The main seal of a 689 bar plunger pump needs a seat that backs it up and returns its leakage to the inlet. Zero is the floor of a 36 mm pocket in the rear block; forward is positive.

- Plunger: 11 mm ceramic, stroking 30 mm. Its tip never comes back beyond 35.5 mm.
- Packing: 11 × 17 × 12 mm, with its front at 30 mm. A 16.8 mm follower presses on it and must be able to advance 1 mm as it wears. Forward of the follower's 3 mm tip is a 21.8 mm flange.
- Cylinder: its end face at 10 mm, 22 mm bore. A sealing ring lies in its end, out to 25 mm diameter. Four 3 mm leakage ways open there on a 32 mm circle.
- Clamping force from the cylinder: 56 kN.
- Behind zero, a low-pressure seal, 11 × 19 × 5 mm, lies in a 6.7 mm deep pocket with a 1.5 mm lead-in. It must be kept clear of that lead-in.
- Fresh water, 60 °C. 4,500 a year.

Pressure drives the packing back with 9.1 kN, and a soft packing creeps into any wide gap. The hole behind it is therefore only 0.05 mm clear of the plunger all round. Phosphor bronze suits so close a fit beside ceramic and doesn't rust. The part is turned from bar.

The packing lies in a 17 mm pocket in a nose that fits inside the cylinder. The pocket is 14 mm deep: 12 for the packing and 2 for the follower, whose flange then has 1 mm left to advance.

A 32 mm neck carries the clamp. Between the sealing ring and the neck's edge that comes to about 190 MPa. A wider neck would cover the leakage ways; this one leaves their outer halves open. A 3 mm cross hole leads water from round the plunger to the space outside the neck. A 3 mm rim centres the part in its pocket. At the rear, a spigot 1.5 mm long holds the low-pressure seal beyond its lead-in, with 0.2 mm of play.

The part in CadQuery (millimetres):

```python
"""Packing support. The packing lies in its nose; inlet water reaches the plunger behind it."""

from math import radians, tan
import cadquery as cq

EDGE = 0.5
SEAL_LEAD = 1.5  # length of the lead-in that a seal passes
FLARE = 2 * SEAL_LEAD * tan(radians(30))  # a bore's mouth is that much wider for it
RUN = 0.05
PILOT = 0.02
PLUNGER_D = 11
BORE_D = 22
NECK_D = 32  # the cylinder bears on the support within this, which leaves the outer halves of its leakage ways open
KEEPER_D = 18.8
KEEPER_L = SEAL_LEAD
SUPPORT_D, SUPPORT_T, SUPPORT_RIM, SUPPORT_L = 36, 10, 3, 32
FLUSH_D, FLUSH_Z, FLUSH_BORE, FLUSH_BORE_L = 3, 5, 13, 7  # the way from the support's neck to the plunger
PACKING_D = 17
PACKING_Z = 18


def funnel(d):
    """The lead-in of a seal's bore, down from z = 0."""
    cone = cq.Solid.makeCone(d / 2, (d + FLARE) / 2, SEAL_LEAD, pnt=cq.Vector(0, 0, -SEAL_LEAD))
    return cq.Workplane(obj=cone)


result = (
    cq.Workplane("XY")
    .circle((SUPPORT_D - PILOT) / 2)
    .extrude(SUPPORT_RIM)
    .union(cq.Workplane("XY").circle(NECK_D / 2).extrude(SUPPORT_T))
    .union(cq.Workplane("XY").circle((BORE_D - RUN) / 2).extrude(SUPPORT_L))
    .faces("<Z or >Z")
    .edges()
    .chamfer(EDGE)
    .union(cq.Workplane("XY").circle(KEEPER_D / 2).extrude(-KEEPER_L))
    .cut(
        cq.Workplane("XY", origin=(0, 0, -KEEPER_L))
        .circle(FLUSH_BORE / 2)
        .extrude(KEEPER_L + FLUSH_BORE_L)
    )
    .faces(">Z")
    .workplane(origin=(0, 0, SUPPORT_L))
    .cboreHole(PLUNGER_D + 2 * RUN, PACKING_D, SUPPORT_L - PACKING_Z)
    .cut(funnel(PACKING_D).translate((0, 0, SUPPORT_L)))
    .cut(
        cq.Workplane("YZ", origin=(0, 0, FLUSH_Z))
        .circle(FLUSH_D / 2)
        .extrude(SUPPORT_D, both=True)
    )
)
```
